Behind the three wrist motors of a robot's elbow, a cable harness splits into branches that must be tied down before they reach their plugs. The support for these ties stands on the ends of two posts 220 mm long, at x = −140 mm, tapped M6 at (y, z) = (35, 15) and (66, −15) from the roll axis; the nearest motor ends at x = −120. Branches run upright past (74, 96), (74, −45) and (74, −138), and one runs level past (−33, 50); each weighs well under a kilogram but shakes with every move of the arm, and the yearly need is 1,000.

All four tie points can lie in one plane behind the motors, so a flat plate does the job and nothing has to be bent. Three of them share y = 74. They get an upright bar from z = −150 to 108. The fourth gets a level arm that runs out to y = −45.

Bar and arm are both 24 mm wide, narrow enough for a cable tie to go right round, so the plate needs no tie holes. Where they meet, the plate widens into a web that takes in both post screws.

I cut it from 5 mm aluminium, because the plate is at the far end of long posts and its weight shakes them. The inner corners have radii of 8 to 20 mm. After cutting it is tumbled, since the sleeved branches lie directly on its edges, and then powder coated.

The model, in build123d:

```python
"""Rear guide, drawn flat: x and y here are y and z from the roll axis. The face at z = 5 lies on the posts' ends, x = -140; the one at z = 0 looks backward, at x = -145."""

import math
from typing import NamedTuple
from build123d import *

PITCH = {3: 0.5, 4: 0.7, 5: 0.8, 6: 1, 8: 1.25, 10: 1.5, 12: 1.75, 16: 2}
CLEAR = {3: 3.4, 4: 4.5, 5: 5.5, 6: 6.6, 8: 9, 10: 11, 12: 13.5, 16: 17.5}


def sense(way):
    return -1 if way[0] == "-" else 1


def point(way, level, spot=(0, 0)):
    """A spot is (y, z) on faces square to X, (x, z) on faces square to Y and (x, y) on faces square to Z."""
    u, v = spot
    return Vector({"X": (level, u, v), "Y": (u, level, v), "Z": (u, v, level)}[way[-1]])


def seated(way, level, spot=(0, 0), turn=0):
    """The place of a round piece whose own z looks that way; its own x lies at the angle turn among the spots."""
    return Plane(point(way, level, spot), point(way, 0, polar(1, turn)), point(way, sense(way))).location


def polar(radius, angle, centre=(0, 0)):
    return centre[0] + radius * math.cos(math.radians(angle)), centre[1] + radius * math.sin(math.radians(angle))


class Cut(NamedTuple):
    """A machined feature whose mouth lies at the level `at` and looks along `way`.
    face, strip: a round or slot-shaped flat at that level, under `depth` of stock. shelf: a strip beside a tall wall.
    seat: a flat-bottomed recess. notch: the same behind a flange, cut from the side. well: the same at the bottom of a deep box.
    fit: a finished seat with a lead-in. slot: a recess between two spots, with finished flanks.
    drill: a through hole. ream, tap: drilled `deep` if blind, else through."""
    kind: str
    way: str
    at: float
    spots: list
    d: float
    depth: float
    deep: float = 0
    pitch: float = 0


class Sheet(NamedTuple):
    thickness: float
    corners: list = ()
    holes: list = ()  # (diameter, spots)
    bends: list = ()  # from the base outward
    radius: float = 3
    base: tuple = (0, 0)
    taps: list = ()  # (thread, spots)
    windows: list = ()
    diameter: float = 0  # of a round piece, which has no corners

    @property
    def k(self):
        return 0.38 if self.radius <= self.thickness else 0.43 if self.radius <= 3 * self.thickness else 0.5

    def allowance(self, angle):
        return math.radians(abs(angle)) * (self.radius + self.k * self.thickness)


FLOOR = Location()
LEAD_IN = 0.5
GUIDE_THICK = 5
REAR_SPOTS = [(35, 15), (66, -15)]


def level(axis, at):
    return {"X": Plane.YZ.offset(at), "Y": Plane.XZ.offset(-at), "Z": Plane.XY.offset(at)}[axis]


def outline(plane, corners):
    """A closed sketch through corners (u, v) or (u, v, radius)."""
    clockwise = sum(a[0] * b[1] - a[1] * b[0] for a, b in zip(corners, [*corners[1:], corners[0]])) < 0
    with BuildSketch(plane, mode=Mode.PRIVATE) as sketch:
        Polygon(*[c[:2] for c in corners[::-1 if clockwise else 1]], align=None)
        for c in corners:
            if len(c) > 2 and c[2]:
                fillet(sketch.vertices().sort_by_distance((c[0], c[1], 0))[0], c[2])
    return sketch.sketch


def oblong(u0, u1, v0, v1, radius=0):
    return [(u0, v0, radius), (u1, v0, radius), (u1, v1, radius), (u0, v1, radius)]


def pad(axis, start, end, corners, draft=0, edge=0, mode=Mode.ADD):
    """An outline extruded from one level to another; it narrows by the draft, and its far edge is rounded."""
    plane, way = level(axis, start), point(axis, 1 if end > start else -1)
    face = (plane * corners if isinstance(corners, Sketch) else outline(plane, corners)).face()
    with BuildPart(mode=Mode.PRIVATE) as block:
        extrude(face if face.normal_at().dot(way) > 0 else -face, abs(end - start), taper=draft)
        if edge:
            fillet(block.faces().sort_by(Axis((0, 0, 0), way))[-1].edges(), edge)
    add(block.part, mode=mode)


def turned(axis, profile, centre=(0, 0), mode=Mode.ADD):
    """A profile of corners (radius, level) or (radius, level, fillet), revolved about an axis through the spot centre."""
    origin, along, out = point(axis, 0, centre), point(axis, 1), point(axis, 0, (1, 0))
    revolve(outline(Plane(origin, out, out.cross(along)), profile).faces(), Axis(origin, along), mode=mode)


def cutter(cut):
    """The room that one hole of a cut takes, with its mouth on z = 0."""
    r, depth = cut.d / 2, cut.depth
    if cut.kind == "face":
        wall = [(r, depth + 1), (r, 0)]
    elif cut.kind == "fit":
        wall = [(r + LEAD_IN, 0), (r, -LEAD_IN), (r, -depth)]
    elif cut.kind in ("seat", "notch", "well"):
        wall = [(r, 0), (r, -depth)]
    elif cut.deep:
        core = r - (0.15 if cut.kind == "ream" else (cut.pitch or PITCH[cut.d]) / 2)
        wall = [(r, 0), (r, -depth), (core, -depth), (core, -cut.deep), (0, -cut.deep - core * math.tan(math.radians(20)))]
    else:
        past = depth + {"tap": 2 * (cut.pitch or PITCH.get(cut.d, 0)), "ream": 2}.get(cut.kind, 0.5)
        wall = [(r, 0), (r, -past), (0, -past - r * math.tan(math.radians(20)))]
    with BuildPart(mode=Mode.PRIVATE) as hole:
        turned("Z", [(0, wall[0][1]), *wall, *([(0, wall[-1][1])] if wall[-1][0] else [])])
    return hole.part


def machine(cuts, frame=FLOOR):
    rooms = []
    for cut in cuts:
        if cut.kind in ("strip", "shelf", "slot"):
            a, b = (Vector(*spot) for spot in cut.spots)
            with BuildSketch(level(cut.way[1], cut.at), mode=Mode.PRIVATE) as swept:
                SlotCenterPoint((a + b) / 2, b, cut.d)
            rooms.append(extrude(swept.sketch, -cut.depth if cut.kind == "slot" else cut.depth + 1, dir=point(cut.way, sense(cut.way)), mode=Mode.PRIVATE))
        else:
            hole = cutter(cut)
            rooms += [seated(cut.way, cut.at, spot) * hole for spot in cut.spots]
    if rooms:
        add([frame * room for room in rooms], mode=Mode.SUBTRACT)


def bend_way(bend):
    return point(bend.way, sense(bend.way))


def bend_axis(sheet, bend):
    height = sheet.thickness + sheet.radius if bend.angle > 0 else -sheet.radius
    return Axis(point(bend.way, bend.at) + Vector(0, 0, height), bend_way(bend).cross(Vector(0, 0, 1)))


def fold(sheet, bend):
    """The move that a bend gives to the flat beyond it."""
    axis = bend_axis(sheet, bend)
    return Pos(axis.position) * Location((0, 0, 0), axis.direction, bend.angle) * Pos(-axis.position - bend_way(bend) * sheet.allowance(bend.angle))


REAR_BAR, REAR_ARM = 74, 50  # middle of the upright bar for three of the branches, and of the level arm for the fourth
REAR_GUIDE = Sheet(GUIDE_THICK, [(REAR_BAR - 12, -150, 5), (REAR_BAR + 12, -150, 5), (REAR_BAR + 12, 108, 5), (REAR_BAR - 12, 108, 5), (REAR_BAR - 12, REAR_ARM + 12, 8),
                                 (-45, REAR_ARM + 12, 5), (-45, REAR_ARM - 12, 5), (22, REAR_ARM - 12, 8), (22, 8, 10), (REAR_BAR - 12, -36, 20)],
                   [(CLEAR[6], REAR_SPOTS)], base=(REAR_BAR, REAR_ARM))
sheet = REAR_GUIDE

t = sheet.thickness
with BuildPart() as piece:
    if sheet.diameter:
        turned("Z", oblong(0, sheet.diameter / 2, 0, t))
    else:
        pad("Z", 0, t, sheet.corners)
    for window in sheet.windows:
        pad("Z", 0, t, window, mode=Mode.SUBTRACT)
    machine([Cut("drill", "+Z", t, spots, d, t) for d, spots in (*sheet.holes, *sheet.taps)])
    for bend in reversed(sheet.bends):
        way, start = bend_way(bend), point(bend.way, bend.at)
        with BuildPart(mode=Mode.PRIVATE) as zone:
            pad(bend.way[1], bend.at, bend.at + sense(bend.way) * sheet.allowance(bend.angle), oblong(*bend.span, 0, t))
        section = zone.faces().sort_by(Axis(start, way))[0]
        stays, flange = (piece.part - zone.part).solids().sort_by_distance(section.center())
        add(stays, mode=Mode.REPLACE)
        revolve(section, bend_axis(sheet, bend) if bend.angle > 0 else -bend_axis(sheet, bend), abs(bend.angle))
        add(fold(sheet, bend) * flange)

result = piece.part
```
